Design the member that runs fore and aft between two posts and carries one edge of the water tanks' shelf in a floor-cleaning robot. The posts are 25 mm square steel tubes with their centres 440 mm apart, and nothing may stand out past their faces. The shelf lies on top and is held by two vertical M5 screws, 120 mm to each side of the member's middle, with nuts underneath. A cross member 25 mm wide meets the inner face at the middle. With both tanks full, the load is up to 400 N, taken as acting at mid-span. Splashes of wash water are likely. Each machine has two, so 300 are needed a year.

The posts leave 415 mm between their faces. I saw the member from 25 × 25 × 2 mm square steel tube to 414.6 mm, which leaves 0.2 mm at each end for fitting up before it is welded. The same outside size as the posts keeps all faces flush.

As a simply supported beam it sees 400 N × 415 mm / 4 = 41.5 N m at the middle. The section modulus is about 1,250 mm³, so the stress is 33 MPa, far below the yield of S235. The 2 mm wall also takes a weld without burning through.

Two 5.5 mm holes go straight through top and bottom walls at ±120 mm, so plain screws and nuts clamp the shelf. They lie away from mid-span, where the bending is greatest. Powder coating after welding keeps rust off the outside. It doesn't reach the inside, where water can creep in past the screws, so cavity wax is sprayed in through the screw holes after coating.

The part in CadQuery (millimetres):

```python
"""Side tube. It lies along z, with its middle at the origin; +x is up, toward the shelf."""

import cadquery as cq

TUBE, TUBE_WALL, TUBE_R, WELD_GAP = 25, 2, 2.5, 0.2
POST_X = (-215, 225)
SHELF_SCREWS = (-120, 120)  # along the side tubes, from their middle
CLEAR = {3: 3.4, 4: 4.5, 5: 5.5, 6: 6.6, 8: 9, 10: 10.5}  # clearance holes

SIDE_TUBE_L = POST_X[1] - POST_X[0] - TUBE - 2 * WELD_GAP

inside = (
    cq.Workplane("XY")
    .box(TUBE - 2 * TUBE_WALL, TUBE - 2 * TUBE_WALL, SIDE_TUBE_L)
    .edges("|Z")
    .fillet(TUBE_R - TUBE_WALL)
)
holes = (
    cq.Workplane("YZ")
    .pushPoints([(0, z) for z in SHELF_SCREWS])
    .circle(CLEAR[5] / 2)
    .extrude(TUBE, both=True)
)
tube = (
    cq.Workplane("XY")
    .box(TUBE, TUBE, SIDE_TUBE_L)
    .edges("|Z")
    .fillet(TUBE_R)
    .cut(inside)
    .cut(holes)
)

result = tube
```
